The plate that joins a swinging arm to its vertical guide. In mm, y from the truck's middle, z from the arm's middle height:
- Four guide blocks on its back, 48 wide, at y 95 and 285, z -260 and 80, and a rail brake at y 285, z -130; each has four M6 on a 35 square.
- Two shoulder lugs and an upright rib are welded to its front. The lugs lie at z -63.5 to -50.8 and 152.4 to 165.1, and carry the arm's pivot at y 395. A web closes the shoulder at y 342.
- Buffers meet its edges at z -316.6 (y 104) and 127.3 (y 190).
- A belt anchor slides 50 on its back at y 190, guided by two 12 mm shoulder screws 45 apart; a key must reach its six M6. With the anchor up, the guide screws are at z 50 and 95, and the M6 at y 157 and 223, z -20, 35 and 90. It lifts the plate by a 15.9 square bar, 76 long, welded across the back with its underside at z 110.
- Two M12 switches: y 190, z -100; y 210, z 103. Shoe: M10 at y 180 and 245, z -30.
- Load: 2.4 kNm from the arm, in any horizontal direction.
- 40 a year.

With the arm out sideways the plate is loaded on edge and hardly notices: 2.4 kNm on a neck 261 high gives 11 MPa. With the arm at right angles to that, the same neck is twisted. At 19.05 mm thick it sees about 80 MPa by itself; half the thickness would see four times that. So the plate is 19.05 mm S355.

Its outline and window are plasma-cut. The holes and the slot are narrower than the plate is thick, too narrow for plasma, so they are drilled and milled along with the seats. Lugs, rib and the anchor's bar are welded on before the block seats are milled, because the heat would warp finished seats. All seats are cut in one set-up, 1.5 deep. The near blocks lie against their seat's edge, and the far ones have play to find their own place.

The inside corners above and below the shoulder are blended R30 and R20, as the arm's moment changes direction there all day. A 12.4 mm slot guides the anchor's screws. A 90 x 132 window lies between the near and the far blocks.

The model, in OpenSCAD:

```openscad
// Carriage plate, lying on its front face: x here is the brief's y, y is the brief's z, and z runs from the front face to the back.

$fn = 96;
eps = 0.01;

STRAP = 4.76;
THICK = 12.7;
SLAB = 19.05;
CLEAR_6 = 6.6;  // ISO 273 clearance hole
FORK_TOP = 85;
BASE_TOP = FORK_TOP + THICK;
COLUMN_NEAR = 55;
COLUMN_FAR = 325;
COLUMN_Y = (COLUMN_NEAR + COLUMN_FAR) / 2;
FOOT_TOP = BASE_TOP + THICK;
HEAD_TOP = 2077;
COLUMN_TOP = HEAD_TOP - THICK;
LIFT_LOW = 467;
LIFT_HIGH = 1897;
RAIL_YS = [COLUMN_Y - 95, COLUMN_Y + 95];
BLOCK_W = 48;
BLOCK_HOLES = 35;
BLOCKS = [for (y = RAIL_YS, z = [-260, 80]) [y, z]];
CATCH = [RAIL_YS[1], -130];
SLACK_Z = -100;
BLOCK_SCREWS = [for (p = concat(BLOCKS, [CATCH]), u = [-1, 1], v = [-1, 1]) p + [u, v] * BLOCK_HOLES / 2];
BLOCK_SEAT = [50.8, 1.5];  // width and depth of the blocks' seats in the carriage
CARRIAGE_STEP = 278;
CARRIAGE_BLENDS = [30, 20];  // the inside corners over and under the shoulder, which take the arm's moment
CARRIAGE_WINDOW = [90, -257, -125];  // width, foot and head
BUFFER_H = 40;
ANCHOR_L = 150;
ANCHOR_Z = 35;
ANCHOR_DROP = 50;
ANCHOR_RAMP = 3;
// two shoulder screws in a slot of the carriage
ANCHOR_GUIDE = [12, 20, 10, 16];
GUIDE_XS = [15, 60];
GUIDE_SLOT_W = 12.4;
GUIDE_SLOT = [ANCHOR_Z + GUIDE_XS[0] - ANCHOR_DROP + (GUIDE_SLOT_W - ANCHOR_GUIDE[0]) / 2, ANCHOR_Z + GUIDE_XS[1] + 2];
SET_DOWN_AT = [COLUMN_Y + 20, ANCHOR_Z + ANCHOR_L / 2 - ANCHOR_RAMP - 4];  // this switch opens once the anchor is 8 off its seat
ANCHOR_HOLES = [for (z = [-55, 0, 55], y = [-33, 33]) [z, y]];
SENSOR_THREAD = 12;
SHOE_AT = [220, -30];
SHOE_SCREWS = [-40, 25];
TUBE_H = 101.6;
SHOULDER_H = 2 * TUBE_H;
SHOULDER_END = 395;
STOP_AT = 42;
STOP_T = 6;

BLOCK_SEATS = [RAIL_YS[0] - BLOCK_W / 2, RAIL_YS[1] - BLOCK_W / 2 - 1];  // the near blocks lie against their seat's edge, the far ones find their own place
CARRIAGE_END = SHOULDER_END - STOP_AT - STOP_T - STRAP;
ARM_LOW = -TUBE_H / 2;
SHOULDER_TOP = SHOULDER_H - TUBE_H / 2;

// these edges meet the buffers
low = FOOT_TOP + BUFFER_H - LIFT_LOW;
high = COLUMN_TOP - BUFFER_H - LIFT_HIGH;
near = RAIL_YS[0] - 30;
far = RAIL_YS[1] + 30;
top = SHOULDER_TOP + THICK;

// corners of the outline, each with its radius
OUTLINE = [
    [[near, low], 6],
    [[far, low], 6],
    [[far, ARM_LOW - 45], CARRIAGE_BLENDS[1]],
    [[CARRIAGE_END, ARM_LOW - 25], 0],
    [[CARRIAGE_END, top], 0],
    [[CARRIAGE_STEP, top], 6],
    [[CARRIAGE_STEP, high], CARRIAGE_BLENDS[0]],
    [[near, high], 6],
];

function unit(v) = v / norm(v);

// The points of an arc of radius r that blends the corner p between a and b.
function blend(a, p, b, r) =
    r == 0 ? [p] :
    let (
        u = unit(a - p),
        v = unit(b - p),
        half = acos(u * v) / 2,
        centre = p + unit(u + v) * r / sin(half),
        from = p + u * r / tan(half) - centre,
        to = p + v * r / tan(half) - centre,
        turn = 180 - 2 * half,
        n = ceil(turn * $fn / 360)
    )
    [for (i = [0:n]) centre + (sin(turn * (1 - i / n)) * from + sin(turn * i / n) * to) / sin(turn)];

module rounded_polygon(corners) {
    n = len(corners);
    polygon([
        for (i = [0:n - 1])
            each blend(corners[(i + n - 1) % n][0], corners[i][0], corners[(i + 1) % n][0], corners[i][1])
    ]);
}

// A rectangle between these edges.
module span(x0, x1, y0, y1, radius) {
    translate([x0 + radius, y0 + radius])
        offset(r = radius)
            square([x1 - x0 - 2 * radius, y1 - y0 - 2 * radius]);
}

// Round holes.
module pierce(points, d) {
    for (p = points)
        translate(p) circle(d = d);
}

module outline() {
    difference() {
        rounded_polygon(OUTLINE);
        span(COLUMN_Y - CARRIAGE_WINDOW[0] / 2, COLUMN_Y + CARRIAGE_WINDOW[0] / 2, CARRIAGE_WINDOW[1], CARRIAGE_WINDOW[2], 20);
        pierce(BLOCK_SCREWS, CLEAR_6);
        pierce([for (h = ANCHOR_HOLES) [COLUMN_Y + h[1], ANCHOR_Z + h[0]]], CLEAR_6);  // a key reaches the anchor's six M6
        pierce([[COLUMN_Y, SLACK_Z], SET_DOWN_AT], SENSOR_THREAD);
        pierce([for (y = SHOE_SCREWS) SHOE_AT + [y, 0]], ANCHOR_GUIDE[2]);
        hull()
            pierce([for (z = GUIDE_SLOT) [COLUMN_Y, z]], GUIDE_SLOT_W);
    }
}

difference() {
    linear_extrude(SLAB) outline();
    for (x = BLOCK_SEATS)
        translate([x, low - eps, SLAB - BLOCK_SEAT[1]])
            cube([BLOCK_SEAT[0], top - low + 2 * eps, BLOCK_SEAT[1] + eps]);
}
```
